A carriage of 15.4 kg, with its ram, glides along this bridge member on 50 mm air pads and may bend it by 2 micrometres at most. Measured from the middle of its underside (x right, y back, z up), pads run on top and below at y 0, and on front and back at z 27 and 137. The side pads sweep x −291 to 335, the top ones −266 to 310.

Two legs carry it, with tops from x −362 to −238 and from 281 to 364. They have M8 threads at x −336, −286, 318 and 338, y ±14, and 6 mm dowels at x −348, −252, 294 and 350, y 0. A glass scale of 450 x 10 x 2.5 mm, centred at x 22, z 82, must lie below the surface of the back. A sheet cover of 480 x 34 x 1 mm goes over it, on six M3 screws at x −208, 22 and 252, z 69.5 and 94.5. A cap closes each end of the member, on two M4 screws at y 14, z 58 and 106. The bridge is moved by hand, so weight counts. 300 a year are needed.

Four flat ways on a light, stiff body suit a hollow extrusion, and 300 a year pay for a die. The section is 64 x 164 mm in 6063-T6, with 8 mm walls, two webs and a 14 mm floor. It weighs 8.5 kg at 716 mm. Under the carriage's 151 N in the middle of the 519 mm span it sags by 0.8 micrometres: 0.5 from bending and 0.3 from shear in the side walls, which counts on a span of only three depths.

The ways are skimmed, ground, hard anodised and lapped, since the pads float only micrometres above them.

The leg screws clamp the thick floor. They drop in from above through 15 mm holes in the top wall and both webs, wide enough for a 13 mm head. At the right end of travel the nearest hole is still 3 mm from a top pad's edge. The scale lies in a recess 2.8 mm deep, which leaves 5.2 mm of wall.

CAD program (CadQuery, mm):

```python
"""Beam."""

import cadquery as cq

SIDES = (-1, 1)
X_RANGE = (-29, 327)
WAY_W = 64
WAY_H = 164
WAY_WALL = 8
WAY_FLOOR = 14
WAY_WEBS = (58, 106)
WAY_R = 3
WAY_EDGE = 1
CAP_SCREW_Y = 14
BEAM_X = -14
BEAM_L = 716
BEAM_BOLTS_LEFT, BEAM_BOLTS_RIGHT, BEAM_BOLT_Y, ACCESS_D = (-350, -300), (304, 324), 14, 15
BEAM_DOWELS_LEFT, BEAM_DOWELS_RIGHT = (-362, -266), (280, 336)
DOWEL = (6, 20)
SCALE_L = 450
SCALE_W = 10
SCALE_DEPTH = 2.8
X_SCALE_Z = 82
SCALE_SCREWS = (230, 12.5)
CARRIAGE_X = -141
COARSE = {3: 0.5, 4: 0.7}
CLEAR = {8: 9}


def spans(first, ribs, last, thickness):
    return list(zip([first, *[r + thickness / 2 for r in ribs]], [*[r - thickness / 2 for r in ribs], last]))


WAY_CELLS = spans(WAY_FLOOR, WAY_WEBS, WAY_H - WAY_WALL, WAY_WALL)
X_SCALE_X = CARRIAGE_X + sum(X_RANGE) / 2 - BEAM_X

BEAM_BOLTS = [(x - BEAM_X, j * BEAM_BOLT_Y) for x in BEAM_BOLTS_LEFT + BEAM_BOLTS_RIGHT for j in SIDES]
BEAM_DOWELS = [(x - BEAM_X, 0) for x in BEAM_DOWELS_LEFT + BEAM_DOWELS_RIGHT]

# The chamfers come from the die.
beam = (
    cq.Workplane("XY")
    .box(BEAM_L, WAY_W, WAY_H, centered=(True, True, False))
    .edges("|X")
    .chamfer(WAY_EDGE)
)

for low, high in WAY_CELLS:
    cell = (
        cq.Workplane("XY")
        .box(BEAM_L, WAY_W - 2 * WAY_WALL, high - low)
        .edges("|X")
        .fillet(WAY_R)
        .translate((0, 0, (low + high) / 2))
    )
    beam = beam.cut(cell)

scale_recess = (
    cq.Workplane("XY")
    .box(SCALE_L + 12, SCALE_DEPTH, SCALE_W + 2)
    .edges("|Y")
    .fillet(4.5)
    .translate((X_SCALE_X, (WAY_W - SCALE_DEPTH) / 2, X_SCALE_Z))
)
scale_screws = (
    cq.Workplane("XZ", origin=(X_SCALE_X, WAY_W / 2, X_SCALE_Z))
    .rarray(SCALE_SCREWS[0], 2 * SCALE_SCREWS[1], 3, 2)
    .circle(3 / 2)
    .extrude(WAY_WALL + 2 * COARSE[3])
)
beam = beam.cut(scale_recess).cut(scale_screws)

for i in SIDES:
    end = cq.Workplane("YZ", origin=(i * BEAM_L / 2, 0, 0)).pushPoints([(CAP_SCREW_Y, z) for z in WAY_WEBS])
    thread = end.circle(4 / 2).extrude(-i * 10, combine=False)
    drill = end.circle((4 - COARSE[4]) / 2).extrude(-i * (10 + 3 * COARSE[4]), combine=False)
    beam = beam.cut(thread).cut(drill)

beam = (
    beam.faces("<Z")
    .workplane(origin=(0, 0, 0))
    .pushPoints(BEAM_BOLTS)
    .hole(CLEAR[8], WAY_FLOOR + 1)
    .faces("<Z")
    .workplane(origin=(0, 0, 0))
    .pushPoints(BEAM_DOWELS)
    .cskHole(DOWEL[0] + 0.02, DOWEL[0] + 1, 90, WAY_FLOOR + 2)
    .faces(">Z")
    .workplane(origin=(0, 0, WAY_H))
    .pushPoints(BEAM_BOLTS)
    .hole(ACCESS_D, WAY_H - WAY_WEBS[0] + 5)
)

result = beam
```
